The sliding flank of a V-belt pulley, 20,000 a year, is carried by a steel sleeve; heights count from the belt's centre plane with the groove closed, when the 26° belt is 30 mm wide at 200 mm diameter and presses with 3,660 N over half a turn, centred at 93 mm radius. The sleeve has a 56 mm foot from -31 to -10 mm, with ring grooves and notches, then a 50 mm tube whose 52 mm cover, with a 54 mm collar, stands on the foot; before the cover goes on, radial pins 10.8 mm long and rollers 12 x 4.2 mm must reach the tube at 22 mm, and a 69.5 mm thrust ring then rests at 21.5 mm with 1,010 N. The hub enters a recess 69.5 mm across at -32 mm and 72.9 mm at -2 mm, and a tool with three 15 mm pins, 10 mm long, on an 87 mm circle holds the sheave against 93 N m.

The load bends the flank most where it meets the hub, so the web thickens from about 4 mm near the rim to 8 mm at 43 mm radius, and a 6 mm blend leads into the hub. A simple strip estimate gives about 140 MPa there, against a yield strength of 160 MPa for A380. The load comes and goes with every turn, so the stress swings 70 MPa either side of a mean of 70 MPa. The alloy's fatigue strength of about 140 MPa is for stress that reverses; with this mean and a tensile strength of 320 MPa it falls to about 140 x (1 - 70/320) = 110 MPa. The dimples and the casting's pores eat into that margin, by how much the estimate doesn't show, so the part needs a fatigue test.

It is die cast round the sleeve's foot, which saves screws. The belt face is then turned true to the sleeve.

A well 65 mm across surrounds the tube. A pin held outside the tube's bore reaches 31 mm radius, so it just passes, and the rollers drop in after it. The rim left round the well carries the thrust ring.

Three bosses hold the tool holes, 16 mm at the mouth and 12 mm deep. They are blind, with over 3.5 mm left below, so the belt side stays closed. Three lugs and pads serve the chuck, and nine dimples thin the heavy junctions of the casting.

The part in CadQuery (millimetres):

```python
"""Movable sheave."""

import math
import cadquery as cq

ANCHOR_D, ANCHOR_L = 56, 21
RING_AT, RING_W, RING_DEPTH = 3.5, 3.5, 2.5  # two grooves hold the casting against rocking
KEY_W, KEY_DEPTH = 6, 2  # four notches between them take the torque
SHUT_OFF = 1  # bare steel on which the die closes
SPIGOT_D, SPIGOT_L, NOSE_D = 65, 8, 67  # the end of the hub
NOSE_L = 31  # how far the sleeve's foot reaches under the belt's centre plane, which is z = 0
SHEAVE_D = 200
RIM_GAP = 30  # takes a 30 mm variable-speed belt
CONE = 13  # half the groove's angle
LAND_D = 86  # flat middle of the belt face
LAND = RIM_GAP / 2 - (SHEAVE_D - LAND_D) / 2 * math.tan(math.radians(CONE))
EDGE = 0.5  # chamfer of turned edges
DRAFT = 3
RIM_T = 2.5
BACK = RIM_GAP / 2 + RIM_T
PHASE = -87  # direction of the first tool hole in the assembled pulley; here that hole lies along x, and the foot's notches are turned to suit
POCKET_D, POCKET_WALL = 141, 45
LOBE_AT, LOBE_R, LOBE_BLEND = 77.5, 11, 10
FLOOR_TIP, FLOOR_SLOPE = 1, 8.5  # the recess's depth at the lobes' tips, and its fall toward the hub
HUB_D, HUB_TOP = 69, 21.5
SHOULDER_D, HUB_FLARE, HUB_BLEND, BOSS_BLEND = 71, 15, 5, 8
HOLE_D, HOLE_AT = 16, 43.5  # for the holding tool
HOLE_DEPTH = 12  # blind
BOSS_D, BOSS_TOP = 21.5, BACK + 2
LUG_D, LUG_W, LUG_FLANK = 76, 19, 60  # chucking lugs
PAD_AT, PAD_END, PAD_W, PAD_TOP, PAD_R = 36, 53, 12, BACK - 6, 4
EJECTOR_AT, EJECTOR_W, EJECTOR_END, EJECTOR_TOP, MARK_D, MARK_DEPTH = 61.5, 10, 66.5, BACK - 3, 7.5, 0.5  # a little low, so that the casting freezes sound
ROOT_D, ROOT_R = 70.5, 6  # blends the belt side into the hub, where the belt bends it most
DIMPLE_AT, DIMPLE_R, DIMPLE_TURNS = 40, 2.8, (-16, 16, 60)
WELL_D, WELL_FOOT_D, WELL_STEP, WELL_Z = 65, 59.5, 5, ANCHOR_L - NOSE_L  # room round the sleeve for its cover, and for putting in pins and rollers
TWIST = 45
PINS = 4
RIM = SHEAVE_D / 2
ANCHOR_RINGS = RING_AT, ANCHOR_L - RING_AT - RING_W


def turned(outline):
    """Revolves an outline about z."""
    corners = [p[:2] for p in outline]
    section = cq.Sketch().polygon([*corners, corners[0]])
    for r, z, size in (p for p in outline if len(p) == 3):
        section.reset().vertices(cq.selectors.NearestToPointSelector((r, z, 0)))
        section = section.chamfer(size) if size > 0 else section.fillet(-size)
    return cq.Workplane("XZ").placeSketch(section.reset()).revolve(360, (0, 0, 0), (0, 1, 0))


def lean(height, angle=DRAFT):
    return height * math.tan(math.radians(angle))


def drafted(sketch, top, foot, draft):
    """A solid under a flat outline, whose sides lean outward on their way down."""
    outline = sketch.reset().faces().val().outerWire()
    spread = outline.offset2D(lean(top - foot, draft), "intersection")[0]
    return cq.Workplane(obj=cq.Solid.makeLoft([outline.translate((0, 0, top)), spread.translate((0, 0, foot))]))


def around(piece, start=0):
    """Three copies of a piece, a third of a turn apart."""
    return cq.Workplane("XY").polarArray(0, start, 360, 3).eachpoint(lambda loc: piece.val().moved(loc))


def floor(r):
    """Height of the conical floor of the movable sheave's recess."""
    return BACK - FLOOR_TIP - lean(LOBE_AT + LOBE_R - r, FLOOR_SLOPE)


def blend(edges, radius):
    """Fillets edges in a fixed order, so that the piece comes out the same each time."""
    return edges.sort(lambda e: [round(v, 2) for v in e.positionAt(0.5).toTuple()]).fillet(radius)


def between(low, high):
    """Selects the edges inside the rim that lie wholly between two heights."""
    reach = LOBE_AT + LOBE_R
    return cq.selectors.BoxSelector((-reach, -reach, low), (reach, reach, high), boundingbox=True)


def touches(edge, *shapes):
    """Whether the middle of an edge lies on all the shapes."""
    middle = cq.Vertex.makeVertex(*edge.positionAt(0.5).toTuple())
    return all(middle.distance(shape) < 0.005 for shape in shapes)


def groove(outer, root, z, wide, *edge):
    """Corners of a square groove, going up."""
    return [(outer / 2, z, *edge), (root / 2, z), (root / 2, z + wide), (outer / 2, z + wide, *edge)]


def hub_end(foot):
    """Corners of a casting's spigot, round the anchor that stands at this height."""
    end = foot + SHUT_OFF
    return [(0, end), (SPIGOT_D / 2, end, EDGE), (SPIGOT_D / 2, end + SPIGOT_L), (NOSE_D / 2, end + SPIGOT_L)]


def anchor():
    rings = [corner for z in ANCHOR_RINGS for corner in groove(ANCHOR_D, ANCHOR_D - 2 * RING_DEPTH, z, RING_W, EDGE)]
    foot = turned([(0, 0), (ANCHOR_D / 2, 0, EDGE), *rings, (ANCHOR_D / 2, ANCHOR_L), (0, ANCHOR_L)])
    keys = (
        cq.Workplane("XY", origin=(0, 0, ANCHOR_L / 2))
        .polarArray(ANCHOR_D / 2, 0, 360, PINS)
        .box(2 * KEY_DEPTH, KEY_W, ANCHOR_L - 2 * RING_AT - RING_W)
    )
    return foot.cut(keys)


def pad(start, end, wide, top, draft):
    """A flat pad along x, which rises from the recess's floor."""
    outline = cq.Sketch().push([((start + end) / 2, 0)]).rect(end - start, wide).reset().vertices().fillet(PAD_R)
    return drafted(outline, top, floor(start) - 0.5, draft).faces(">Z").edges().fillet(1.2)


def three_bosses():
    """Outline of the hub's shoulder and its bosses, with the corners between them rounded."""
    shoulder, half = SHOULDER_D / 2, BOSS_D / 2
    # Centre of the rounding beside the first boss
    y = half + BOSS_BLEND
    angle = math.asin(y / (shoulder + BOSS_BLEND))
    x = (shoulder + BOSS_BLEND) * math.cos(angle)
    middle = math.radians(225) + angle / 2
    mx, my = x + BOSS_BLEND * math.cos(middle), y + BOSS_BLEND * math.sin(middle)
    sx, sy = shoulder * math.cos(angle), shoulder * math.sin(angle)
    third = math.radians(120)
    boss = (
        cq.Workplane("XY")
        .moveTo(sx, -sy)
        .threePointArc((mx, -my), (x, -half))
        .lineTo(HOLE_AT, -half)
        .threePointArc((HOLE_AT + half, 0), (HOLE_AT, half))
        .lineTo(x, half)
        .threePointArc((mx, my), (sx, sy))
        .threePointArc(
            (shoulder * math.cos(third / 2), shoulder * math.sin(third / 2)),
            (shoulder * math.cos(third - angle), shoulder * math.sin(third - angle)),
        )
        .wire()
        .edges()
        .vals()
    )
    edges = [e.rotate(cq.Vector(0, 0, 0), cq.Vector(0, 0, 1), turn) for turn in (0, 120, 240) for e in boss]
    return cq.Sketch().face(cq.Wire.assembleEdges(edges))


base = floor(HUB_D / 2) - 0.5
star = (
    cq.Sketch()
    .circle(POCKET_D / 2)
    .parray(LOBE_AT, 30, 360, 6)
    .circle(LOBE_R)
    .reset()
    .clean()
    .vertices()
    .fillet(LOBE_BLEND)
)
recess = drafted(star, BACK, base, -POCKET_WALL).cut(turned([(0, 0), (RIM, 0), (RIM, floor(RIM)), (0, floor(0))]))

sheave = turned([*hub_end(-NOSE_L), (ROOT_D / 2, LAND, -ROOT_R), (LAND_D / 2, LAND), (RIM, RIM_GAP / 2, EDGE), (RIM, BACK, EDGE), (0, BACK)])
sheave = sheave.cut(recess)
sheave = blend(sheave.edges(between(base + 1, BACK - FLOOR_TIP)), 2)

# Hub with three bosses, blended into the floor
trefoil = three_bosses()
sheave = sheave.union(drafted(trefoil, BOSS_TOP, base - 1, HUB_FLARE))
sheave = blend(sheave.edges(between(base, PAD_TOP + 1)), HUB_BLEND)
sheave = blend(sheave.faces(">Z").edges(), 2)
sheave = sheave.union(turned([(0, base), (HUB_D / 2 + lean(HUB_TOP - base), base), (HUB_D / 2, HUB_TOP), (0, HUB_TOP)]))

# Chucking lugs, and the pads that the jaws rest on
lug_foot, lug_l = HUB_D / 2 - 1.5, LUG_D - HUB_D
lug_tip_w = LUG_W - 2 * lug_l / math.tan(math.radians(LUG_FLANK))
lug = (
    cq.Sketch()
    .polygon([
        (lug_foot, -LUG_W / 2),
        (lug_foot + lug_l, -lug_tip_w / 2),
        (lug_foot + lug_l, lug_tip_w / 2),
        (lug_foot, LUG_W / 2),
        (lug_foot, -LUG_W / 2),
    ])
    .circle(LUG_D / 2, mode="i")
    .clean()
)
sheave = sheave.union(around(drafted(lug, HUB_TOP, base, DRAFT / 2), 60))
sheave = sheave.union(around(pad(PAD_AT, PAD_END, PAD_W, PAD_TOP, 35), 60))

# Ejector bosses and their marks
ejectors = around(pad(HOLE_AT, EJECTOR_END, EJECTOR_W, EJECTOR_TOP, 12))
meeting = cq.Compound.makeCompound(ejectors.vals()), sheave.val()
sheave = sheave.union(ejectors)
sheave = blend(sheave.edges().filter(lambda e: touches(e, *meeting)), 1)
marks = (
    cq.Workplane("XY", origin=(0, 0, EJECTOR_TOP))
    .polarArray(EJECTOR_AT, 0, 360, 3)
    .circle(MARK_D / 2)
    .extrude(-MARK_DEPTH)
)
sheave = sheave.cut(marks)

# Holes for the holding tool, rounded at the mouth and at the bottom
hole_foot = BOSS_TOP - HOLE_DEPTH
hole = turned([
    (0, hole_foot),
    (HOLE_D / 2 - lean(HOLE_DEPTH, DRAFT * 2 / 3), hole_foot, -0.8),
    (HOLE_D / 2, BOSS_TOP, -0.8),
    (HOLE_D / 2 + 0.8, BOSS_TOP),
    (HOLE_D / 2 + 0.8, HUB_TOP),
    (0, HUB_TOP),
])
sheave = sheave.cut(around(hole.translate((HOLE_AT, 0, 0))))

# Dimples in the belt side
for turn in DIMPLE_TURNS:
    sheave = sheave.cut(cq.Workplane("XY", origin=(0, 0, LAND)).polarArray(DIMPLE_AT, turn, 360, 3).sphere(DIMPLE_R))

# Well round the sleeve, and the room of the sleeve's foot
well = turned([(0, HUB_TOP), (WELL_D / 2, HUB_TOP), (WELL_D / 2 - lean(HUB_TOP - WELL_STEP, DRAFT / 2), WELL_STEP, -5), (WELL_FOOT_D / 2 + lean(-WELL_Z), 0, -5),
               (WELL_FOOT_D / 2, WELL_Z, -1.5), (0, WELL_Z)])
sheave = sheave.cut(well)
sheave = sheave.cut(anchor().rotate((0, 0, 0), (0, 0, 1), -TWIST - PHASE).translate((0, 0, -NOSE_L)))

result = sheave
```
